When a hand closes, its glove stretches over the knuckle. This part turns that stretch into the movement of a magnet.

Datum: the magnet's middle at the open hand, on the line of travel x. The magnet is a rod 2 mm across and 3 mm long. It lies along x, 0.8 mm below the line of travel, and is glued in from above. A Hall switch reads it from below and must see its south pole at the open hand; the switch's face lies 3.4 mm below the line, centred 1.2 mm ahead of the datum. The ABS channel around it is 8.5 mm wide. Its floor rail lies 3.0 mm below the line and its roof 3.1 mm above. A wall stands 2.56 mm behind the datum and leans forward by 1 degree toward the roof, and 10.5 mm ahead the channel narrows to 6.2 mm. The part must travel 8 mm between these stops. It leaves by a 4.5 mm opening.

A return spring, 5.0 mm inside, pushes it back with 0.27 to 1.4 N. At x = 32 a cross pin, up to 1.8 mm thick, joins it to a hinged anchor that swings 18 degrees each way in a slot 4.7 mm wide.

It is a shoe with a rod, moulded in one piece. PA6 slides on ABS without grease and stays tough around a small eye.

The shoe is 5 mm long. The rear wall leans over it and leaves its top edge less than 0.02 mm of play, so the spring rests it there; from there to the narrowing it travels 8 mm. At 8 mm wide and 5.6 high it is guided on all sides with 0.2 to 0.3 mm to spare, and it can't pass the narrow part.

The magnet's pocket is 2.1 mm wide and 3.2 long, and opens toward the top, where it widens to 2.3 so that the mould draws. The floor under it is about 0.95 mm thick, which keeps the magnet near the Hall switch.

The rod is 4 mm thick, so it passes the opening with 0.25 mm all round and leaves the spring 0.5. Its eye is 1.9 mm, free even on the thickest pin, with 1 mm of nylon above and below. The end is rounded so that it can swing. The mould parts along the rod, and one slide forms the eye.

The model, in CadQuery:

```python
"""Sensor slider. Shoe with the magnet's pocket, and a rod with an eye; the shoe's middle is the origin."""

import cadquery as cq

ROD_D = 4
ROD_L = 32
SHOE_L, SHOE_W, SHOE_H, MAGNET_DROP = 5, 8, 5.6, 0.8
ROD_EYE_D = 1.9  # the pin is up to 1.8 across as sold, and the anchor's nylon cheeks hardly close it
MAGNET_D, MAGNET_L = 2, 3  # its south pole is marked and points at the anchor: at the open hand it lies over the Hall switch's face, and the field changes sign as it passes

rod = (
    cq.Workplane("YZ")
    .circle(ROD_D / 2)
    .extrude(ROD_L + ROD_D / 2 + 0.3)
    .faces(">X")
    .edges()
    .fillet(ROD_D / 2 - 0.5)
)

eye = (
    cq.Workplane("XZ")
    .center(ROD_L, 0)
    .circle(ROD_EYE_D / 2)
    .extrude((ROD_D + 1) / 2, both=True)
)

pocket = (
    cq.Workplane("YZ")
    .moveTo(-MAGNET_D / 2 - 0.05, -MAGNET_DROP)
    .threePointArc((0, -MAGNET_DROP - MAGNET_D / 2 - 0.05), (MAGNET_D / 2 + 0.05, -MAGNET_DROP))
    .lineTo(MAGNET_D / 2 + 0.15, SHOE_H / 2)
    .lineTo(-MAGNET_D / 2 - 0.15, SHOE_H / 2)
    .close()
    .extrude(MAGNET_L / 2 + 0.1, both=True)
)

slider = cq.Workplane("XY").box(SHOE_L, SHOE_W, SHOE_H).union(rod).cut(eye).cut(pocket)

result = slider
```
